Between the copper base of a sealed power diode and its steel can sits a ring that must join both gas-tight for 20 years and also anchor the tube that holds down the springs. Heights count from the base's flat upper face, 40.6 mm across: a copper boss of 27.8 mm diameter rises 5 mm through the ring, the can (36 mm outside, 34.4 mm bore) ends at 1.5 mm, the tube's M32 x 1 male thread starts at 2 mm and must be able to go 1 mm lower, and a lapping plate later passes at 7 mm. The tube pulls upward with up to 6.4 kN and the can with 0.8 kN, the temperature runs from -40 to 125 °C, and the yearly need is 20,000.

Mild steel suits both joints: it silver-brazes to the copper and laser-welds to the steel can. Turning from tube lets bore, thread and collar be cut in one chucking, so they run true to each other.

The foot is 36 mm across and 1.5 mm high, flush with the can, with a 0.7 mm chamfer at its lower edge. Above it a 34.2 mm collar centres the can and backs the weld. The 28 mm bore fits the boss with room for braze, and a 1 mm floor remains under the thread.

The thread needs a run-out, so a 32.2 mm relief, 1.5 mm long, lies below it. The wall there is 1 mm: 6.4 kN on 104 mm² is 61 MPa before bending, which raises it well above that at the corner. At 6.5 mm high the ring stays 0.5 mm under the lapping plate.

The model, in OpenSCAD:

```openscad
// Weld ring.

$fn = 96;

PLAY = 0.2;  // across, between the collar and the can's bore
EDGE = 0.3;
TUBE_D = 32;
CAN_D = 36;
CAN_T = 0.8;
RING_T = 1.5;  // flush with the can, over a groove at its foot
RING_CHAMFER = 0.7;
RING_H = 6.5;  // stays under the lapping plate, which passes at 7
RING_BORE = 28;
RING_FLOOR = 1;
RELIEF_D = 32.2;  // the run-out of the ring's thread
RELIEF_L = 1.5;
CAN_BORE = CAN_D - 2 * CAN_T;
COLLAR_D = CAN_BORE - PLAY;

module piece() {
    rotate_extrude()
        polygon([
            [RING_BORE / 2, 0],
            [CAN_D / 2 - RING_CHAMFER, 0],
            [CAN_D / 2, RING_CHAMFER],
            [CAN_D / 2, RING_T],
            [COLLAR_D / 2, RING_T],
            [COLLAR_D / 2, RING_H - EDGE],
            [COLLAR_D / 2 - EDGE, RING_H],
            // the spring tube's thread
            [TUBE_D / 2, RING_H],
            [TUBE_D / 2, RING_FLOOR + RELIEF_L],
            [RELIEF_D / 2, RING_FLOOR + RELIEF_L],
            [RELIEF_D / 2, RING_FLOOR],
            [RING_BORE / 2, RING_FLOOR]
        ]);
}

piece();
```
